Wanted: the lid of an actuator's belt housing, which also supports the end of the drive screw. Datum: the joint face and the screw axis; "behind" is away from the housing.
- Housing rim: 60 x 118 mm, from 30 mm below the axis to 88 mm above. M4 threads at ±26 mm across, 0 and 58.43 mm up. Dowels of 3 mm stand 3 mm out, at -26 and 84 mm.
- Ball bearing 688, 8 x 16 x 5 mm, on the shaft. Its front face lies 1 mm ahead of the joint, it must be free to float axially, and it brings up to 150 N from the belt, tension included.
- A screw head of 8 mm diameter reaches 2.1 mm behind the joint, 58.43 mm up.
- The screw's pulley, 22 mm in diameter, ends 2 mm ahead of the joint. The belt runs up from it with its rear edge 3 mm ahead of the joint; 20 mm up, its back is 13.3 mm to either side of the axis.
- Users fix a steady bracket with four M6 on a 40 mm square. Bolt heads inside end 8 mm ahead of the joint.
- The rear should stay flat. 3,000 a year.

The plate is a thin shell with many bosses, so it is die-cast in A380. Joint face, bearing seat, dowel holes and threads are then machined in one set-up.

It is 6 mm thick with a 2.5 mm wall. The 3.5 mm pocket behind the joint clears the screw head by 1.4 mm. The bearing sits in a 21 mm boss that stands 1 mm forward, 1 mm short of the pulley. The seat is 5.5 mm deep for a 5 mm bearing, which leaves 0.5 mm to float.

The bearing has to set the plate's position, not the dowels. Their holes are therefore 3.2 mm: they place the lid roughly, it centres itself on the bearing, and then the screws are tightened.

Bosses reach 4 mm inward at the M6 holes and give 10 mm of thread where the wall alone would give 2.5. They end 4 mm short of the bolt heads and clear the belt's back by 1.9 mm. Sinks 4 mm deep take the M4 heads flush, so the rear stays flat.

The model, in FreeCAD:

```python
"""Rear plate."""

import math
import FreeCAD as App
import Part
from FreeCAD import Vector

LEAD_IN = 0.5
EDGE = 0.3
CLEARANCE = {2: 2.2, 3: 3.4, 4: 4.5, 6: 6.6}
BOLT_SQUARE = 40
MOUNT_THREAD = 6
TAIL_D = 16
TAIL_WIDTH = 5
BELT_PITCH = 3
BELT_TEETH = 66
MOTOR_TEETH, SCREW_TEETH = 30, 24
CASE_WIDTH, CASE_BOTTOM, CASE_TOP, CASE_R = 60, -30, 88, 5
CASE_WALL = 3
OUTER_DRAFT, INNER_DRAFT, CAST_FILLET, SMALL_FILLET = 1.5, 3, 1, 0.6
LID_THREAD = 4
LID_SCREW_X = 26
DOWEL_D, DOWEL_LENGTH, DOWEL_INSET, DOWEL_DEPTH, DOWEL_BOSS_R = 3, 8, 4, 5, 3
PLATE_THICK, PLATE_WALL = 6, 2.5
PLATE_SINK_D, PLATE_SINK_DEPTH, PLATE_PAD_R = 9.5, 4, 6.8
PLATE_BOSS_D, PLATE_BOSS_OUT = 9.6, 4
TAIL_BOSS_D, TAIL_BOSS_OUT, TAIL_FLOAT = 21, 1, 0.5  # the tail bearing floats, and doesn't locate the screw along its axis
DOWEL_PLAY = 0.2  # lets the plate centre itself on the tail bearing before it is screwed down
MOTOR_PITCH_D, SCREW_PITCH_D = (teeth * BELT_PITCH / math.pi for teeth in (MOTOR_TEETH, SCREW_TEETH))
BELT_SPANS = BELT_PITCH * (BELT_TEETH - (MOTOR_TEETH + SCREW_TEETH) / 2)
CENTRES = round((BELT_SPANS + math.sqrt(BELT_SPANS**2 - 2 * (MOTOR_PITCH_D - SCREW_PITCH_D) ** 2)) / 4, 2)
SQUARE_HOLES = [(sx * BOLT_SQUARE / 2, sy * BOLT_SQUARE / 2) for sx, sy in ((1, 1), (-1, 1), (-1, -1), (1, -1))]
LID_HOLES = [(LID_SCREW_X, 0), (LID_SCREW_X, CENTRES), (-LID_SCREW_X, CENTRES), (-LID_SCREW_X, 0)]
DOWEL_HOLES = [(0, CASE_BOTTOM + DOWEL_INSET), (0, CASE_TOP - DOWEL_INSET)]


def bored(x, y, d, start, end, first=LEAD_IN):
    """A blind bore going up from start, with a flat floor and a chamfer at its mouth."""
    mouth = Part.makeCone(d / 2 + first, d / 2, first, Vector(x, y, start))
    bore = Part.makeCylinder(d / 2, end - start - first, Vector(x, y, start + first))
    return mouth.fuse(bore)


def arc_wire(arcs, z):
    """A closed wire of arcs (x, y, radius, from angle, to angle), joined by straight lines."""
    def point(x, y, r, angle):
        a = math.radians(angle)
        return Vector(x + r * math.cos(a), y + r * math.sin(a), z)

    edges = []
    for (x, y, r, a, b), (nx, ny, nr, na, _) in zip(arcs, arcs[1:] + arcs[:1]):
        end, following = point(x, y, r, b), point(nx, ny, nr, na)
        edges.append(Part.Arc(point(x, y, r, a), point(x, y, r, (a + b) / 2), end).toShape())
        if end.distanceToPoint(following) > 1e-6:
            edges.append(Part.LineSegment(end, following).toShape())
    return Part.Wire(edges)


def corners(wall, r, inset):
    """The corner arcs of the case, a wall's thickness in: lower right, upper right, upper left, lower left."""
    x = CASE_WIDTH / 2 - wall - r
    low, high = CASE_BOTTOM + wall + r, CASE_TOP - wall - r
    return [(cx, cy, r - inset, a, a + 90) for cx, cy, a in ((x, low, -90), (x, high, 0), (-x, high, 90), (-x, low, 180))]


def case_outline(z, inset=0.0):
    return arc_wire(corners(0, CASE_R, inset), z)


def lean(depth, draft):
    return depth * math.tan(math.radians(draft))


def boss_arcs(x, y, r, gap, facing, inset):
    """A boss and its two rounded roots, on the wall that lies a gap away in the facing direction."""
    root = 2 * CAST_FILLET
    back = gap - root
    along = math.sqrt((r + root) ** 2 - back**2)
    angle = math.degrees(math.atan2(along, -back))
    c, s = math.cos(math.radians(facing)), math.sin(math.radians(facing))
    return [
        (x + back * c + along * s, y + back * s - along * c, root - inset, facing, facing + angle),
        (x, y, r + inset, facing + 180 + angle, facing + 180 - angle),
        (x + back * c - along * s, y + back * s + along * c, root - inset, facing - angle, facing),
    ]


def case_room(z, inset=0.0):
    """The inside of the plate at the joint face: the wall, with a boss for each screw and dowel."""
    lower_right, upper_right, upper_left, lower_left = corners(CASE_WALL, CASE_R - CASE_WALL + 0.5, inset)
    lid_gap = CASE_WIDTH / 2 - CASE_WALL - LID_SCREW_X
    lids = [boss_arcs(x, y, PLATE_PAD_R, lid_gap, 0 if x > 0 else 180, inset) for x, y in LID_HOLES]
    bottom, top = [boss_arcs(x, y, DOWEL_BOSS_R, DOWEL_INSET - CASE_WALL, facing, inset)
                   for (x, y), facing in zip(DOWEL_HOLES, (-90, 90))]
    arcs = bottom + [lower_right] + lids[0] + lids[1] + [upper_right]
    arcs += top + [upper_left] + lids[2] + lids[3] + [lower_left]
    return arc_wire(arcs, z)


def drafted(section, start, depth, angle, rounding):
    """A section pulled along Z by depth, narrowing by the draft angle, with its far edge rounded."""
    end = start + depth
    pulled = Part.makeLoft([section(start, 0), section(end, lean(abs(depth), angle))], True, True)
    far = [e for e in pulled.Edges if all(abs(v.Z - end) < 1e-5 for v in e.Vertexes)]
    return pulled.makeFillet(rounding, far)


def plate_sink(x, y):
    """The seat of a screw: the upper two open to the side, the lower two just break out."""
    def section(z, inset):
        r = PLATE_SINK_D / 2 - inset
        if y:
            left, right = sorted((x, x + math.copysign(2 * CASE_WALL, x)))
            return arc_wire([(left, y, r, 90, 270), (right, y, r, -90, 90)], z)
        return Part.Wire(Part.makeCircle(r, Vector(x, y, z)))

    return drafted(section, PLATE_THICK, -PLATE_SINK_DEPTH, INNER_DRAFT + 1.5, SMALL_FILLET)


def plate_shell():
    """The rear plate as it leaves the die, with only its screw holes."""
    inner = PLATE_THICK - PLATE_WALL
    shell = drafted(case_outline, 0, PLATE_THICK, OUTER_DRAFT + 0.5, SMALL_FILLET)
    shell = shell.cut(drafted(case_room, 0, inner, 2 * INNER_DRAFT, SMALL_FILLET))
    bosses = []
    for x, y in SQUARE_HOLES:
        height = PLATE_BOSS_OUT + inner
        bosses.append(Part.makeCone(PLATE_BOSS_D / 2, PLATE_BOSS_D / 2 + lean(height, INNER_DRAFT), height,
                                    Vector(x, y, -PLATE_BOSS_OUT)))
    height = TAIL_BOSS_OUT + inner
    bosses.append(Part.makeCone(TAIL_BOSS_D / 2, TAIL_BOSS_D / 2 + lean(height, 2 * INNER_DRAFT), height,
                                Vector(0, 0, -TAIL_BOSS_OUT)))
    shell = shell.multiFuse(bosses).removeSplitter()
    # the full circles where the bosses stand on the floor
    roots = [e for e in shell.Edges if len(e.Vertexes) == 1 and abs(e.CenterOfMass.z - inner) < 1e-5]
    shell = shell.makeFillet(SMALL_FILLET, roots)
    for x, y in LID_HOLES:
        shell = shell.cut(plate_sink(x, y))
    for x, y in LID_HOLES:
        r = CLEARANCE[LID_THREAD] / 2
        shell = shell.cut(Part.makeCone(r, r + 0.3, PLATE_THICK, Vector(x, y, 0)))
    return shell


TAIL_SEAT_END = TAIL_WIDTH + TAIL_FLOAT - TAIL_BOSS_OUT

plate = plate_shell()
plate = plate.cut(bored(0, 0, TAIL_D, -TAIL_BOSS_OUT, TAIL_SEAT_END))
for x, y in SQUARE_HOLES:
    plate = plate.cut(Part.makeCylinder(MOUNT_THREAD / 2, PLATE_THICK + PLATE_BOSS_OUT + 2, Vector(x, y, -PLATE_BOSS_OUT - 1)))
for x, y in DOWEL_HOLES:
    plate = plate.cut(bored(x, y, DOWEL_D + DOWEL_PLAY, 0, DOWEL_LENGTH - DOWEL_DEPTH + LEAD_IN, EDGE))

result = plate.removeSplitter()
Part.show(result)
```
